- Body of a submersible pump. It keeps a 230 V stator, set in poured resin, apart from a magnet rotor running in the liquid.
- Datum: rotor axis; z forward from the front seam.
- Stator core: z -38.5 to -10.5, 51.2 mm high from 9 mm below the axis, 33.7 mm wide, pole bore 20 mm. Coils: 47.7 mm wide.
- Magnet: 16 mm across, same z. Shaft bush: 7 mm across, front at z -41.2.
- Impeller: 34 mm across. Its cover seats at z 16 with a 37 x 1.5 O-ring; two tabs lock by a 20 degree twist.
- Outlet: G1/2, upward at z 7, face 50 mm above the axis. A 17.78 x 2.27 O-ring on the connector's 18 mm neck seals in its mouth.
- Base plate: 31 mm below the axis; lugs and a sprung tooth, slid on from the front.
- Lid behind z -49.5; front housing at the seam.
- Loads: 0.16 bar; 10 N sideways, 75 mm above the axis.
- Cleaner at 35 °C with grit; IPX8.
- The shop's moulds unscrew thread cores only along their opening direction.
- 20,000 a year.

A rotating seal would meet grit, so the magnet turns in a blind well that is part of the housing. Pole and magnet leave (20 - 16) / 2 = 2 mm between them. The well's wall takes 1.1 mm of that, and the magnet, when centred, keeps at least 0.4 mm of running clearance. Pressure hardly loads the wall: 0.016 x 8.9 / 1.1 = 0.13 MPa.

The housing is injection moulded in ABS V0, a flame-retardant grade, because it encloses mains parts. Its 2.4 mm walls clear the coils by about 0.8 mm a side. The back is fully open, so the wired stator drops in and the resin is poured from above. Four stepped ribs carry the core and keep it square meanwhile.

In front, two ears hold the cover's tabs, and a lead-in protects its O-ring. The outlet lies across the mould's opening direction, so its port is cored plain, then drilled and tapped 14.5 mm deep. Two L-shaped rails below take the base's lugs, with a notch for its tooth.

CAD program (build123d, mm):

```python
"""Motor housing."""

from functools import cache
from math import radians, tan
from build123d import *

DRAFT = 0.6
LEAN = tan(radians(DRAFT))
PUMP_W, PUMP_TOP, PUMP_BOTTOM, PUMP_R, CASE = 54, 47, -27, 7, 2.4
BACK_Z = -49.5
BULKHEAD_Z = 2
SPIGOT_Z, SPIGOT_T = -54, 1.25  # the housing's lip inside the lid
OUTLET_Z = 7
OUTLET_TOP = 50
OUTLET_R = 12.3
RISER_R = 4.5
G12_D = 20.96
G12_DEPTH = 14.5
G12_DRILL, G12_HOLE = 19, 17.3  # the port lies across the mould's pull, so it is tapped and flushed afterwards
OUTLET_ROWS = [(OUTLET_TOP - G12_HOLE - 4, RISER_R + 2), (OUTLET_TOP - G12_HOLE, G12_DRILL / 2 + 1.7), (OUTLET_TOP - G12_DEPTH, OUTLET_R), (PUMP_TOP, OUTLET_R)]  # height and radius of the port's boss
SEAL_SEAT_D = 21.6
SEAL_SEAT_L = 3
CHAMBER_R, CHAMBER_Z, CHAMBER_SEAT_R, CHAMBER_SEAT_Z, LEAD_IN = 18.85, 16, 19.85, 12.9, 0.9  # both O-ring seats have this lead-in
EAR_X = (20.9, 23.3)
EAR_Z = 21.5
TAB_W = 6
COVER_T = 1.8
GRIP_Y, GRIP_L, GRIP_H, GRIP_PITCH = -4, 24, 17, 5
RAIL_X, RAIL_Y, RAIL_WEB, RAIL_FOOT, RAIL_STOP_Z = 10, -30.7, 1.6, (3.6, 1.3), -35.2
DETENT_Z = -15.6
DETENT_L = 4
WELL_R, WELL_T, WELL_Z, WELL_FLOOR = 8.9, 1.1, -41.8, 1.6
CORE_Z = -24.5
CORE_L = 28
LEG_X = 12.1
LEG_W = 9.5
STATOR_RIB_YS = (-5, 36)
BUSH_D, BUSH_L, BUSH_Z = 7, 5.5, -41.2  # leaves the rotor 0.9 mm of end float between its thrust washers


def turned(points):
    """A closed (r, z) outline revolved about z."""
    with BuildPart() as body:
        with BuildSketch(Plane.XZ):
            Polygon(*points, align=None)
        revolve(axis=Axis.Z)
    return body.part


def frustum(r0, z0, r1, z1):
    return turned([(0, z0), (r0, z0), (r1, z1), (0, z1)])


def stack_of(rows):
    """A ruled loft through rectangles (z, x0, x1, y0, y1)."""
    with BuildPart() as body:
        for z, x0, x1, y0, y1 in rows:
            with BuildSketch(Plane.XY.offset(z)), Locations(((x0 + x1) / 2, (y0 + y1) / 2)):
                Rectangle(x1 - x0, y1 - y0)
        loft(ruled=True)
    return body.part


def ring(shape, angles):
    return [Rot(0, 0, a) * shape for a in angles]


def case(inset, z0, z1, taper=DRAFT):
    """The pump's outline, inset at z0 and drawn in by taper toward z1."""
    with BuildPart() as body:
        for z, less in ((z0, inset), (z1, inset + abs(z1 - z0) * tan(radians(taper)))):
            with BuildSketch(Plane.XY.offset(z)), Locations((0, (PUMP_TOP + PUMP_BOTTOM) / 2)):
                RectangleRounded(PUMP_W - 2 * less, PUMP_TOP - PUMP_BOTTOM - 2 * less, PUMP_R - less)
        loft(ruled=True)
    return body.part


OUTLET = Pos(0, 0, OUTLET_Z) * Rot(-90, 0, 0)  # its z is the pump's y


def outlet_fairing(rows):
    """Round toward the front and drafted back to the seam, through rows (y, radius)."""
    with BuildPart() as body:
        for y, r in rows:
            with BuildSketch(Plane.XZ.offset(-y)):
                with BuildLine():
                    ThreePointArc((r, OUTLET_Z), (0, OUTLET_Z + r), (-r, OUTLET_Z))
                    Polyline((-r, OUTLET_Z), (-r - 0.15, 0), (r + 0.15, 0), (r, OUTLET_Z))
                make_face()
        loft(ruled=True)
    return body.part


def outlet_bore(cored=False):
    """The passage from the chamber to the port; cored gives it before it is drilled and tapped."""
    floor, mouth, r, seat = OUTLET_TOP - G12_HOLE, OUTLET_TOP - SEAL_SEAT_L, G12_DRILL / 2, SEAL_SEAT_D / 2
    port = [(r - 0.3, floor), (r - 0.1, mouth)] if cored else [(r, floor), (r, OUTLET_TOP - G12_DEPTH), (G12_D / 2, OUTLET_TOP - G12_DEPTH), (G12_D / 2, mouth)]
    return OUTLET * turned([(0, CHAMBER_R - 1.5), (RISER_R - 0.2, CHAMBER_R - 1.5), (RISER_R, floor - (r - RISER_R) * tan(radians(31))), *port,
                            (seat, mouth), (seat, OUTLET_TOP - LEAD_IN), (seat + 0.5, OUTLET_TOP), (0, OUTLET_TOP)])


def rail_notch():
    return stack_of([(z, RAIL_X - 0.5, PUMP_W, RAIL_Y - 1, RAIL_Y + 2.2) for z in (DETENT_Z - DETENT_L, DETENT_Z)])


def rail():
    """The right-hand L rail under the motor housing, with the base plate's stop at its end."""
    (foot_w, foot_h), root = RAIL_FOOT, PUMP_BOTTOM + 0.5
    with BuildPart() as body:
        for z in (0, BACK_Z):
            k = -z * LEAN
            with BuildSketch(Plane.XY.offset(z)), Locations((RAIL_X, 0)):
                Polygon((-k, root), (-k, RAIL_Y - k), (foot_w + k, RAIL_Y - k), (foot_w + k, RAIL_Y + foot_h + k), (RAIL_WEB + k, RAIL_Y + foot_h + k), (RAIL_WEB + k, root), align=None)
        loft(ruled=True)
        add(stack_of([(z, RAIL_X + 1, RAIL_X + foot_w + 0.2 + k, RAIL_Y + 0.5 - k, root) for z, k in ((RAIL_STOP_Z, 0), (BACK_Z, 0.15))]))
        add(rail_notch(), mode=Mode.SUBTRACT)
    return body.part


def ear_notch():
    return stack_of([(z, EAR_X[0] - 0.1, EAR_X[1] + 1, -TAB_W / 2, TAB_W / 2 + 2) for z in (CHAMBER_Z, CHAMBER_Z + COVER_T + 0.1)])


@cache
def motor_room():
    """The room that takes the stator and its resin."""
    pocket_z, front, side = BUSH_Z - BUSH_L - 1.2, CORE_Z + CORE_L / 2, LEG_X + LEG_W / 2 + 0.1
    with BuildPart() as room:
        add(case(CASE - 2 * LEAN, -2, SPIGOT_Z, -DRAFT))
        add(case(CASE + 2, 0, -2, -DRAFT))
        add(turned([(0, 0), (WELL_R + WELL_T, 0), (WELL_R + WELL_T - 0.5, WELL_Z - WELL_FLOOR), (BUSH_D / 2 + 1.3, WELL_Z - WELL_FLOOR), (BUSH_D / 2 + 1.2, pocket_z), (0, pocket_z)]), mode=Mode.SUBTRACT)
        add(OUTLET * turned([(0, OUTLET_ROWS[0][0]), *((r, y) for y, r in OUTLET_ROWS), (0, PUMP_TOP)]), mode=Mode.SUBTRACT)
        seat = stack_of([(0, LEG_X + 1, PUMP_W / 2, -0.8, 0.8), (front, LEG_X + 1.1, PUMP_W / 2, -0.7, 0.7)])
        seat += stack_of([(front, side, PUMP_W / 2, -0.7, 0.7), (front - 5, side + 0.1, PUMP_W / 2, -0.65, 0.65)])
        with Locations(*[(0, y) for y in STATOR_RIB_YS]):  # four stepped ribs carry poles and yoke, and keep the core square for the pour
            add(ring(seat, (0, 180)), mode=Mode.SUBTRACT)
    return room.part


@cache
def make_motor_housing(cored=False):
    with BuildPart() as grip:
        with BuildSketch(Plane.YZ.offset(PUMP_W / 2 + 1)), Locations((GRIP_Y, 0)):
            SlotOverall(2 * GRIP_L, GRIP_H, rotation=90)
        extrude(amount=-1.2)
        with BuildSketch(Plane.YZ.offset(PUMP_W / 2)):
            with Locations((GRIP_Y, -2.1 * GRIP_PITCH)), GridLocations(0, GRIP_PITCH, 1, 4):
                Rectangle(GRIP_H, GRIP_PITCH / 2)
            with Locations((GRIP_Y, 0)):
                SlotOverall(2 * GRIP_L - 2, GRIP_H - 2, rotation=90, mode=Mode.INTERSECT)
        extrude(amount=-0.9)
        split(bisect_by=Plane.XY, keep=Keep.BOTTOM)
    ear = stack_of([(z, CHAMBER_R, EAR_X[1] + k, -TAB_W - 1.5 - k, TAB_W / 2 + k) for z, k in ((BULKHEAD_Z, 0.17), (CHAMBER_Z, 0))])
    ear += stack_of([(z, EAR_X[0] + k, EAR_X[1] - k, k - TAB_W - 1.5, TAB_W / 2 - k) for z, k in ((CHAMBER_Z, 0), (EAR_Z, 0.07))])
    with BuildPart() as housing:
        add(case(0, 0, BACK_Z, -DRAFT))
        add(case(2.15, 0, BULKHEAD_Z, 1))
        add(case(BACK_Z * LEAN + CASE - SPIGOT_T, BACK_Z, SPIGOT_Z))
        add(frustum(CHAMBER_R + 2.45, BULKHEAD_Z, CHAMBER_R + 2.3, CHAMBER_Z))
        add(outlet_fairing([(CHAMBER_R, RISER_R + 2), *OUTLET_ROWS]))
        add(OUTLET * frustum(OUTLET_R, PUMP_TOP - 1, OUTLET_R, OUTLET_TOP))
        add(ring(ear - ear_notch(), (0, 180)))
        add([rail(), rail().mirror(Plane.YZ)])
        add([grip.part, grip.part.mirror(Plane.YZ)], mode=Mode.SUBTRACT)
        add(motor_room(), mode=Mode.SUBTRACT)
        add(turned([(0, CHAMBER_Z), (CHAMBER_SEAT_R + 0.35, CHAMBER_Z), (CHAMBER_SEAT_R, CHAMBER_Z - LEAD_IN), (CHAMBER_SEAT_R, CHAMBER_SEAT_Z), (CHAMBER_R, CHAMBER_SEAT_Z),
                    (CHAMBER_R - 0.2, BULKHEAD_Z), (WELL_R, BULKHEAD_Z), (WELL_R - 0.5, WELL_Z), (BUSH_D / 2, WELL_Z), (BUSH_D / 2 - 0.05, BUSH_Z - BUSH_L), (0, BUSH_Z - BUSH_L)]), mode=Mode.SUBTRACT)
        add(outlet_bore(cored), mode=Mode.SUBTRACT)
    return housing.part


result = make_motor_housing()
```
